The brush motor of a cleaning robot lies exposed behind the brush hood and needs a guard against knocks, hose spray and snagged cables. One per machine, 300 a year.

From the roller's axis (mm):
- The motor is 60 in diameter. Its axis lies 112 behind and 43 above, and shifts by 2 for belt tension. It reaches 142 inward from the right end plate's inner face.
- The end plate closes the right end up to its top edge, which slopes from 84 above the axis at 149 behind to 69 above at the hood.
- The hood closes the front: outside radius 79 about a point 39 above the axis, with an upright rear wall below that.
- A beam's rear face lies 120 behind, from 14 below the axis to 10 above. Its mid-height takes M6 threads.
- An 8 lead leaves the motor's inner end toward the machine's middle and ends in a plug 26 in diameter.
- The tracks start 202 behind.

The motor is sealed, so water may enter but must drain. The guard comes off for motor service.

Since the hood and end plate already close most of two sides, the guard needs only a top, a rear wall, a floor and one end. All of them fold from one blank of 1.5 mm 5052, cut by laser and bent four times, with no welding.

The top and rear wall stand 4.5 mm off the motor and the floor 2.5 mm, which allows for its shift. The inner end wall lies about 10 mm beyond the motor. It has a 14 mm hole in line with the motor's axis, for a grommet round the lead. The lead's 26 mm plug doesn't pass this hole, so if it were closed all round, the guard would stay caught on the lead and couldn't come off for motor service. A slot 10 mm wide therefore runs from the hole to the end wall's edge at the hood; once the grommet is slid along the lead toward the machine's middle, the guard draws off backward.

The floor turns down into a flange against the beam's rear face. Two 6.6 mm holes there take M6 screws, which can be reached from behind with the head assembled. The end wall stops about 4 mm above the floor, so water runs out. Other gaps remain: 2 mm between top and hood, 1 mm between end wall and hood, widening to 10 mm where the hood curves away, about 4 mm at the open corner between end wall and rear wall, a wedge up to 8 mm high over the end plate's sloping edge and the 10 mm slot beside the grommet. Some spray can enter there, which the sealed motor stands. The box is tumbled and powder coated.

CAD program (FreeCAD, mm):

```python
"""Motor box, drawn where it stands on the machine: x forward from the tracks' front axle, y to the left from the machine's middle, z up from the glass. The roller's axis lies at x = 282, z = 75, and the right end plate's inner face at y = -608."""

import math
import FreeCAD as App
import Part
from FreeCAD import Vector

CLEARANCE = {3: 3.4, 4: 4.5, 5: 5.5, 6: 6.6, 8: 9}
BRUSH_X = 282
BRUSH_Z = 75
HEAD_Y = 608
BEAM_X = 182
BEAM_Z = 73
BEAM_W = 40
BEAM_H = 24
BEAM_TOP = BEAM_Z + BEAM_H / 2
BEAM_REAR = BEAM_X - BEAM_W / 2
HOOD_R = 79
MOTOR_CENTRES = 120
MOTOR_ANGLE = 159
MOTOR_X, MOTOR_Z = BRUSH_X + MOTOR_CENTRES * math.cos(math.radians(MOTOR_ANGLE)), BRUSH_Z + MOTOR_CENTRES * math.sin(math.radians(MOTOR_ANGLE))
BOX_T, BOX_END, BOX_TOP, BOX_REAR, BOX_FRONT, BOX_SCREW_Y, BOX_CABLE_HOLE = 1.5, -455, 154, 134, 211, (-580, -485), 14
BOX_CABLE_SLOT = 10  # passes the 8 mm lead, but not the grommet


def profile(corners):
    """A face with square corners, given as (point, radius); radius 0 leaves a corner sharp."""
    edges, ends = [], []
    for i, (p, r) in enumerate(corners):
        if r == 0:
            ends.append((p, p))
            continue
        u = (corners[i - 1][0] - p).normalize() * r
        v = (corners[(i + 1) % len(corners)][0] - p).normalize() * r
        ends.append((p + u, p + v))
    for i, (p, r) in enumerate(corners):
        start, end = ends[i]
        if r > 0:
            middle = p + (start - p + end - p) * (1 - math.sqrt(0.5))
            edges.append(Part.Arc(start, middle, end).toShape())
        edges.append(Part.LineSegment(end, ends[(i + 1) % len(ends)][0]).toShape())
    return Part.Face(Part.Wire(edges))


t = BOX_T
width = HEAD_Y + BOX_END - 2 * t
end_w, floor = BRUSH_X - HOOD_R - 1 - BOX_REAR - 2 * t, BEAM_TOP - 1

# top, rear, floor and the flange on the beam, bent from one strip
strip = profile([(Vector(x, -HEAD_Y, z), r) for x, z, r in (
    (BOX_FRONT, BOX_TOP, 0),
    (BOX_REAR, BOX_TOP, 2 * t),
    (BOX_REAR, floor, 2 * t),
    (BEAM_REAR - t, floor, t),
    (BEAM_REAR - t, BEAM_Z - 10, 0),
    (BEAM_REAR, BEAM_Z - 10, 0),
    (BEAM_REAR, floor + t, 2 * t),
    (BOX_REAR + t, floor + t, t),
    (BOX_REAR + t, BOX_TOP - t, t),
    (BOX_FRONT, BOX_TOP - t, 0),
)]).extrude(Vector(0, width, 0))

# end wall, bent down from the top
end_x = BOX_REAR + 2 * t + 2
end_wall = profile([(Vector(end_x, y, z), r) for y, z, r in (
    (BOX_END - 4 * t, BOX_TOP, 0),
    (BOX_END, BOX_TOP, 2 * t),
    (BOX_END, BEAM_TOP + 3 * t, 0),
    (BOX_END - t, BEAM_TOP + 3 * t, 0),
    (BOX_END - t, BOX_TOP - t, t),
    (BOX_END - 4 * t, BOX_TOP - t, 0),
)]).extrude(Vector(end_w - 2, 0, 0))

box = strip.fuse(end_wall).removeSplitter()

for y in BOX_SCREW_Y:
    box = box.cut(Part.makeCylinder(CLEARANCE[6] / 2, 3 * t, Vector(BEAM_REAR - 2 * t, y, BEAM_Z), Vector(1, 0, 0)))
box = box.cut(Part.makeCylinder(BOX_CABLE_HOLE / 2, 3 * t, Vector(MOTOR_X, BOX_END - 2 * t, MOTOR_Z), Vector(0, 1, 0)))
# open toward the hood, so that the box draws off the lead, whose plug doesn't pass the hole
box = box.cut(Part.makeBox(BOX_FRONT - MOTOR_X, 4 * t, BOX_CABLE_SLOT, Vector(MOTOR_X, BOX_END - 2 * t, MOTOR_Z - BOX_CABLE_SLOT / 2)))

result = box
Part.show(result)
```
